Eighteen of these hang under a robot gripper and hold cartons by vacuum. They wear, and the customer changes them by hand.

Datum: the flat underside of the stem's hexagon, measured downward on the stem's axis.
- Stem: 13 mm diameter from 0 to 7 mm, then a 15 mm bead that tapers to its end at 13 mm. A 12 mm strainer flange ends at 14 mm and must stay clear of the load.
- Neighbouring stems stand 44.5 mm apart.
- Lowest point no more than 38 mm down.
- Pull: 34 N at -60 kPa; the vacuum may reach -75 kPa.
- Must follow carton tops that bow by 8 mm, and tilt with them.
- 5,400 a year.

Bowed cartons call for a bellows, and changing by hand calls for a rubber that stretches. Silicone does both, and it also lets the moulding come off its core: the inner waist, about 12.9 mm in radius, must pass a core of 18 mm, a stretch of some 40%. Two slides form the outside.

The lip is 40 mm across, which leaves 4.5 mm to the next cup. The waist's mid-wall radius of 13.8 mm gives π × 13.8² × 0.06 = 36 N. One fold of nearly the lip's width lies above it. It should travel about 12 mm before it stacks under an inner shoulder at 16.5 mm above the lip; that is to be tested. The strainer then still clears the load by 7 mm.

The cup is 33 mm high. Its neck is 12.4 mm inside, so it grips the 13 mm stem, and 3.8 mm thick. Below the neck the bore opens to 17 mm, which leaves room for the bead.

CAD program (build123d, mm):

```python
"""Suction cup. z = 0 is the lip's lower edge, and z runs upward; the underside of the stem's hexagon lies at z = 33."""

from build123d import *

STAND = 40  # from the cups' lips to the body's underside
HEX_H = 7
CUP_H, LIP_R = STAND - HEX_H, 20
STROKE = 12  # of the bellows: there the folds lie on the shoulder inside the cup
SHOULDER_H = STROKE + 4.5  # over the stacked folds
NIPPLE_D = 13
NIPPLE_L = 7
NECK_R = NIPPLE_D / 2 - 0.3  # the neck is stretched over the nipple
CUP_OUTSIDE = [(LIP_R, 0, 0), (LIP_R, 1.3, 0.5), (18.4, 2.4, 0.5), (18.2, 4.2, 1.5), (13.8, 8, 1), (19.8, 11, 0.8), (19.8, 15, 2),
               (13.5, 19, 1.5), (12.5, 28, 1), (10, 28, 0.5), (10, CUP_H, 0.5)]  # radius, height, blend
CUP_INSIDE = [(NECK_R, CUP_H, 0.5), (NECK_R, CUP_H - NIPPLE_L, 0), (8.5, CUP_H - NIPPLE_L, 0.5), (9, SHOULDER_H, 1), (14, SHOULDER_H, 2), (18, 14, 1),
              (18, 11.9, 0.6), (10.9, 8.4, 2.6), (16.6, 3.4, 1), (17, 1.7, 1), (19.2, 0, 0)]


def half_section(points):
    """A closed outline of (radius, height) or (radius, height, blend), to be revolved about z."""
    with BuildSketch() as section:
        with BuildLine():
            Polyline(*[point[:2] for point in points], close=True)
        make_face()
        for r, z, blend in [point for point in points if len(point) == 3 and point[2]]:
            fillet(section.vertices().sort_by_distance((r, z, 0))[0], blend)
    return Plane.XZ * section.sketch


with BuildPart() as cup:
    revolve(half_section(CUP_OUTSIDE + CUP_INSIDE), Axis.Z)

result = cup.part
```
